On the inner face of a robot thumb's long segment, objects are pressed against the fingers with up to about 90 N at mid-length, and this pad gives them grip. It lies on a flat metal bed 44 mm long and 15.4 mm wide and covers a touch film 10 mm wide, 40.5 long and 0.3 thick, centred across the bed, whose lead leaves at the end nearest the thumb's tip. The film must feel light contact through the pad. 300 a year, dry indoor use.

Grip and a soft path to the film point to nitrile rubber. The pad is pressed flat and bonded to the bed; it measures 42 × 14 mm, so a rim of metal stays visible for placing it.

The film has to feel light contact, which keeps the rubber thin: 1.9 mm in all. Twenty round-bottomed cross grooves, 2 mm apart and 0.4 deep, give edges that hold an object against sliding along the thumb. Their round floors have no sharp corner where a tear could start. Below a groove 1.2 mm of rubber still covers the film.

The recess for the film is 0.3 deep and 10.4 wide. It is closed at one end and open at the other, where the lead comes out. About 1.8 mm of rubber on each side reaches the metal and is bonded. The long edges lean in slightly and are rounded by 1.2 mm, so they don't catch and peel.

CAD program (CadQuery, mm):

```python
"""Thumb pad."""

import cadquery as cq

FILM_T = 0.3  # touch arrays
GROOVE_PITCH = 2

THUMB_PAD_L, THUMB_PAD_W, THUMB_PAD_T = 42, 14, 1.5


def thumb_film(gap=0.0):
    return cq.Workplane("XY", origin=(0, 0, 1.5 - gap)).box(
        FILM_T, THUMB_PAD_W - 4 + 2 * gap, THUMB_PAD_L - 1.5 + 2 * gap, centered=(False, True, False)
    )


def thumb_pad_body():
    half = THUMB_PAD_W / 2
    body = (
        cq.Workplane("XY")
        .polyline([(0, -half), (THUMB_PAD_T + 0.4, -half + 0.3), (THUMB_PAD_T + 0.4, half - 0.3), (0, half)])
        .close()
        .extrude(THUMB_PAD_L)
        .edges("|Z and >X")
        .fillet(1.2)
    )
    grooves = (
        cq.Workplane("XZ")
        .pushPoints([(THUMB_PAD_T + 0.55, GROOVE_PITCH * (k + 1)) for k in range(int(THUMB_PAD_L / GROOVE_PITCH) - 1)])
        .circle(0.55)
        .extrude(half, both=True)
    )
    return body.cut(grooves)


result = thumb_pad_body().cut(thumb_film(0.2))
```
